The arm carries one rotor motor of a folding drone and swings on an upright post. Datum: post axis, x along the arm, z up.

- Post 4.7 mm up to z 4.6, 4.55 mm above; lug faces at z −0.1 and 8.0.
- Motor axis at x 91: base 16.6 × 1.8 mm, underside z 9.6, three M1.6 screws on a 12 mm circle, three 0.9 mm leads 6.4 mm inboard. The leads run to the post and into the body.
- A separate cover with a landing leg closes the underside from x 9.4 outward; its lower face rises from z 0 there to z 1.2 at x 22 and beyond. Two 1.7 mm thread-forming screws hold it from below, at x 35 and 72.
- Open stop: a fixed shoulder at y 5.06, x 3.8 to 8.8, below z 4. The arm folds 115.3° clockwise, until the cover's leg meets the body.
- A fixed spring, z 0.2 to 3.8, presses toward the post from 149.6° when open and 264.9° when folded. It must hold the arm on either stop.
- Loads: 0.75 N thrust, 11 mN m motor torque, 1.8 N landing on the leg.
- Outdoors, dry; 50,000 yearly.

Leads have to pass from motor to post, so I make the beam a channel, open below for the cover. It moulds in ABS with two plates and no slide. It is 10 mm wide and flares into the pod; its 1.2 mm side walls thicken to 2.6 mm toward the ring, where the thrust and landing moments are largest.

The ring is 7.8 mm high, 0.3 mm less than the gap between the lugs. It is solid around the bore except for the leads' channel, and they leave through a window above z 4, clear of the spring. A 1.8 mm web at x 8 takes the push of the shoulder; its notch guides the leads.

Two V notches in the ring catch the spring. Each is cut 3° beyond its stop, so the spring rides one flank and keeps pressing the arm home. A ramp under the open notch pushes the spring back as the arm is set on its post.

The motor sits in a 16.9 mm recess on a 1.2 mm floor, screwed from inside.

CAD program (CadQuery, mm):

```python
"""Front right arm."""

import math
import cadquery as cq

WALL = 1.2
DRAFT, RIB_DRAFT, SHUT_DRAFT = 1.0, 0.6, 3.0
PILOT = 1.36
BOSS = 3.6
FRONT = dict(angle=30.4, length=91, fold=-115.3, ring=34.4, under=35.6, pod=45.8)
ARM_HALF, RING_R, RING_H, POD_R = 5.0, 6.2, 7.8, 10.5
FLARE, FLARE_SPAN = 4, (63, 90)  # the beam widens into the pod
FRONT_ROWS = [(0, 7.6), (9, 7.6), (18, 7.9), (27, 9.3), (36, 10.4), (45, 10.8), (54, 10.9), (63, 10.9), (72, 10.9), (81, 10.9), (90, 10.9)]
POST_D = 4.6
BUSH_D = 6.9
SILL_H = 4.0
ROOT_WALL, ROOT_SPAN = 2.6, (18, 36)  # the side walls thicken toward the ring
WIRE_WINDOW = (112, 235)  # degrees from the beam
WIRE_CHANNEL = (-15, 130)  # everywhere else the eye is solid from its bore to the ring
WEB_T, WEB_NOTCH, WEBS = 1.8, (3.2, 2.9), [8]  # webs across an arm where it meets a stop
SPIGOT_H = 4  # ring on a leg's cover that stands in the pod
COVER_T, COVER_SCREWS, CUP_DEPTH, CUP_FLOOR = 1.3, (35, 72), 1.5, 1.1
NOTCH_FLOORS, NOTCH_HALF, NOTCH_FLANK = (5.4, 5.6), 0.45, 55  # radius of the open and the folded notch's floor, its half width, and half the angle between the flanks
NOTCH_LEAD, NOTCH_RAMP = 3, (0.9, 1.6)  # the lead is twice what the spring's end play takes up; depth and height of the ramp
BASE_D = 16.6
BASE_H = 1.8
MOTOR_CIRCLE = 12
LEAD_R = 6.4
SIDES = (1, -1)


def tan(degrees):
    return math.tan(math.radians(degrees))


def polar(radius, degrees, about=(0, 0)):
    return (about[0] + radius * math.cos(math.radians(degrees)), about[1] + radius * math.sin(math.radians(degrees)))


def both(half):
    """A whole outline from the corners of its right half."""
    return [*half, *((-p[0], *p[1:]) for p in reversed(half) if p[0])]


def rect(x0, x1, y0, y1):
    return [(x0, y0), (x1, y0), (x1, y1), (x0, y1)]


def outline(points, grow=0.0, at="XY", offset=0.0):
    """A closed wire through corners (u, v, radius), moved outward by grow."""
    spots = [cq.Vector(p[0], p[1]) for p in points]
    way = math.copysign(1, sum(a.cross(b).z for a, b in zip(spots, spots[1:] + spots[:1])))
    corners = []
    for k, p in enumerate(points):
        a, b = (spots[k] - spots[k - 1]).normalized(), (spots[(k + 1) % len(spots)] - spots[k]).normalized()
        corner = spots[k] + cq.Vector(a.y + b.y, -a.x - b.x) * (way * grow / (1 + a.dot(b)))
        if len(p) < 3 or not p[2]:
            corners.append([(corner.x, corner.y)])
            continue
        r, half = max(p[2] + grow * way * math.copysign(1, a.cross(b).z), 0.25), math.acos(a.dot(b)) / 2
        arc = [corner - a * (r * math.tan(half)), corner + (b - a).normalized() * (r * (1 / math.cos(half) - 1)), corner + b * (r * math.tan(half))]
        corners.append([(v.x, v.y) for v in arc])
    wire = cq.Workplane(at).workplane(offset=offset).moveTo(*corners[0][0])
    for k, c in enumerate(corners):
        if k:
            wire = wire.lineTo(*c[0])
        if len(c) == 3:
            wire = wire.threePointArc(c[1], c[2])
    return wire.close()


def stack(points, levels):
    """A ruled loft of one outline through levels (height, grow)."""
    return cq.Workplane(obj=cq.Solid.makeLoft([outline(points, grow, offset=z).val() for z, grow in levels], True))


def drafted(points, z0, z1, draft=DRAFT):
    """An outline drawn from z0 to z1, narrowing on the way."""
    return stack(points, [(z0, 0), (z1, -abs(z1 - z0) * tan(draft))])


def rib(x0, x1, y0, y1, tip, root):
    """A rib that has its sizes at the tip and thickens toward the root."""
    return drafted(rect(x0, x1, y0, y1), tip, root, draft=-RIB_DRAFT)


def peg(x, y, d, tip, root, draft=RIB_DRAFT):
    """A round boss or core pin that has its diameter at the tip and thickens toward the root."""
    high = abs(root - tip)
    start, way = cq.Vector(x, y, tip), cq.Vector(0, 0, math.copysign(1, root - tip))
    if not draft:
        return cq.Workplane(obj=cq.Solid.makeCylinder(d / 2, high, start, way))
    return cq.Workplane(obj=cq.Solid.makeCone(d / 2, d / 2 + high * tan(draft), high, start, way))


def bore(x, y, d, z0, z1):
    return peg(x, y, d, z0, z1, 0)


def pilot(x, y, mouth, end):
    """The cored hole for a thread-forming screw."""
    return peg(x, y, PILOT, mouth, end, -RIB_DRAFT)


def below(line):
    return cq.Workplane("XZ").polyline([*line, (line[-1][0], -100), (line[0][0], -100)]).close().extrude(150, both=True)


def turned(profile, x=0, y=0):
    """A profile of (radius, z) turned about an upright axis."""
    return outline(profile, at="XZ").revolve(360, (0, 0, 0), (0, 1, 0)).translate((x, y, 0))


def underside(arm):
    """Side view of an arm's lower edge, from the pivot outward."""
    rise = arm["under"] - arm["ring"]
    return [(-40, 0), (9, 0), (22, rise), (140, rise)]


def arm_half(s):
    return ARM_HALF + FLARE * (max(s - FLARE_SPAN[0], 0) / (FLARE_SPAN[1] - FLARE_SPAN[0])) ** 3


def root_extra(s):
    return (ROOT_WALL - WALL) * min(max((ROOT_SPAN[1] - s) / (ROOT_SPAN[1] - ROOT_SPAN[0]), 0), 1)


def arm_beam(grow=0.0):
    """The beam of an arm, along +x from its pivot, z = 0 under the ring."""
    sections = []
    for s, top in FRONT_ROWS:
        half = arm_half(s) + root_extra(s) * grow / WALL
        section = both([(half + 3 * tan(2), -3 + 2 * grow), (half - top * tan(2), top - 0.35, 2.2), (0, top, 12)])
        sections.append(outline(section, grow, "YZ", s).val())
    return cq.Workplane(obj=cq.Solid.makeLoft(sections))


def arm_skin(arm, grow=0.0):
    """Ring, beam and pod as one solid; a negative grow gives the room inside, under the motor's seat."""
    top = arm["pod"] - arm["ring"] + (grow - BASE_H if grow else 0)
    pod = turned([(0, -2 + grow), (POD_R + grow + 0.25, -2 + grow), (POD_R - 0.55 + grow, top, 0.5), (0, top)], arm["length"])
    ring = turned([(0, -2.5 + grow), (RING_R + 1.28 * grow + 2.5 * tan(DRAFT), -2.5 + grow), (RING_R + 1.28 * grow - RING_H * tan(DRAFT), RING_H + grow), (0, RING_H + grow)])
    beam = arm_beam(grow)
    if grow:
        beam = beam.cut(peg(arm["length"], 0, BASE_D + 0.4 - 2 * grow, top, 20, 2))
    return beam.union(pod).union(ring)


def sector(radius, a0, a1):
    return [(0, 0), *(polar(radius, a0 + (a1 - a0) * k / 3) for k in range(4))]


def wire_window():
    return drafted(sector(9, *WIRE_WINDOW), SILL_H, RING_H + 2, draft=-SHUT_DRAFT).cut(peg(0, 0, BUSH_D, RING_H + 3, SILL_H - 1))


def notch_plans(arm):
    """The open and the folded notch. The spring's nose lies at 180 degrees from the drone's +x (its right), which is 180 degrees less the arm's angle when measured from the open beam, and would seat a little past each stop, so that it keeps the arm against the stop."""
    lead, plans = math.copysign(NOTCH_LEAD, arm["fold"]), []
    for seated, floor in zip((-lead, arm["fold"] + lead), NOTCH_FLOORS):
        turn = 180 - arm["angle"] - seated
        half = [polar(k * NOTCH_HALF, turn + 90, polar(floor, turn)) for k in SIDES]
        plans.append([*half, *(polar(2.2, turn - k * NOTCH_FLANK, corner) for k, corner in zip(SIDES, half[::-1]))])
    return plans


def detent_notches(arm):
    return [drafted(plan, -0.5, RING_H + 1, draft=-RIB_DRAFT) for plan in notch_plans(arm)]


def notch_ramp(arm):
    """A funnel under the notch of the open arm: it pushes the spring back as the arm is set on its post."""
    deep, high = NOTCH_RAMP
    return stack(notch_plans(arm)[0], [(-0.5, deep), (0, deep), (high, 0)])


def cover_seat(arm):
    return arm["under"] - arm["ring"] + CUP_DEPTH


def arm_right(arm):
    x, top, seat = arm["length"], arm["pod"] - arm["ring"], cover_seat(arm) + CUP_FLOOR
    core = arm_beam(-WALL / 2)
    part = arm_skin(arm).cut(arm_skin(arm, -WALL)).cut(below(underside(arm)))
    part = part.union(bore(0, 0, 2 * RING_R - WALL, 0, RING_H - 0.7).cut(drafted(sector(12, *WIRE_CHANNEL), RING_H, -1, draft=-DRAFT)))
    part = part.union(peg(0, 0, BUSH_D, 0, RING_H - 0.5))
    part = part.cut(wire_window())
    part = part.cut(turned([(0, 0), (POST_D / 2 + 0.45, 0), (POST_D / 2 + 0.19, 0.3), (POST_D / 2 + 0.1, RING_H - 0.2), (POST_D / 2 + 0.3, RING_H), (0, RING_H)]))
    for notch in [*detent_notches(arm), notch_ramp(arm)]:
        part = part.cut(notch)
    part = part.cut(peg(x, 0, BASE_D + 0.3, top - BASE_H, top + 1, 2))
    for s in COVER_SCREWS:
        part = part.union(peg(s, 0, BOSS, seat, 14).intersect(core))
        part = part.cut(pilot(s, 0, seat, seat + 5.7))
    for s in WEBS:  # webs take the push of the stops, and their notches guide the leads
        web = rib(s - WEB_T / 2, s + WEB_T / 2, -ARM_HALF, ARM_HALF, 0, 12).intersect(core)
        part = part.union(web.cut(rib(s - 2, s + 2, -WEB_NOTCH[0] / 2, WEB_NOTCH[0] / 2, WEB_NOTCH[1], -1)))
    for a in (60, -60):  # seats of the cover in the pod
        cover_stop = rib(POD_R - 2.8, POD_R - 1.1, -0.6, 0.6, arm["under"] - arm["ring"] + COVER_T + SPIGOT_H, top - BASE_H - 0.6)
        part = part.union(cover_stop.rotate((0, 0, 0), (0, 0, 1), a).translate((x, 0, 0)))
    motor_holes = (
        cq.Workplane("XY", origin=(x, 0, top - BASE_H - 2))
        .circle(2.2)
        .polarArray(MOTOR_CIRCLE / 2, 0, 360, 3)
        .circle(0.9)
        .pushPoints([(-LEAD_R, 0)])
        .slot2D(4.4, 2.4, 90)
        .extrude(2.5)
    )
    return part.cut(motor_holes)


result = arm_right(FRONT)
```
